- Keeps a rod seal from being dragged out of its room in an air cylinder's cap. It never has to come out.
- Datum: the shoulder it seats against. Its seat is a 19.5 mm bore, entered from the cylinder's inside.
- Beyond the shoulder lies the seal's room, 17.5 mm across and 18.3 mm at its chamfered mouth. The seal's open lips face this part.
- An 11.07 mm rod slides through the middle and must not touch. Air must pass along the rod to the seal's lips.
- An air port opens into the bore from 3.3 mm behind the shoulder; don't cover it.
- Load: seal drag only. Air at up to 17 bar acts on both sides. 5 to 60 °C.
- 1,000 a year.

Only seal drag loads this ring, so a press fit is enough and saves a thread or snap-ring groove. I turn, drill and part it from 6061-T6 bar.

The outside is 19.57 mm, 0.07 mm tight in its seat. A thickness of 2.5 mm gives the press some length and stops 0.8 mm short of the air port.

The 12 mm bore clears the rod by 0.46 mm all round. Air reaches the seal's lips through that gap, while the ring still covers most of the seal's end.

A 0.4 mm chamfer leads the ring into its seat. The remaining face is 18.77 mm across, so it still lands on the shoulder outside the 18.3 mm mouth. That contact is only about 0.25 mm wide, so the ring must be pressed in squarely and gently at the end.

The part in CadQuery (millimetres):

```python
"""Seal retainer. Origin: the chamfered face, which goes in first."""

import cadquery as cq

EDGE = 0.4  # broken edges
ROD_CLEAR = 12
RETAINER_SEAT, RETAINER_T, RETAINER_PRESS = 19.5, 2.5, 0.07
bore = ROD_CLEAR
outside = RETAINER_SEAT + RETAINER_PRESS
length = RETAINER_T
lead = EDGE

result = (
    cq.Workplane("XY")
    .circle(outside / 2)
    .extrude(length)
    .faces("<Z")
    .edges()
    .chamfer(lead)
    .faces(">Z")
    .workplane(origin=(0, 0, length))
    .hole(bore)
)
```
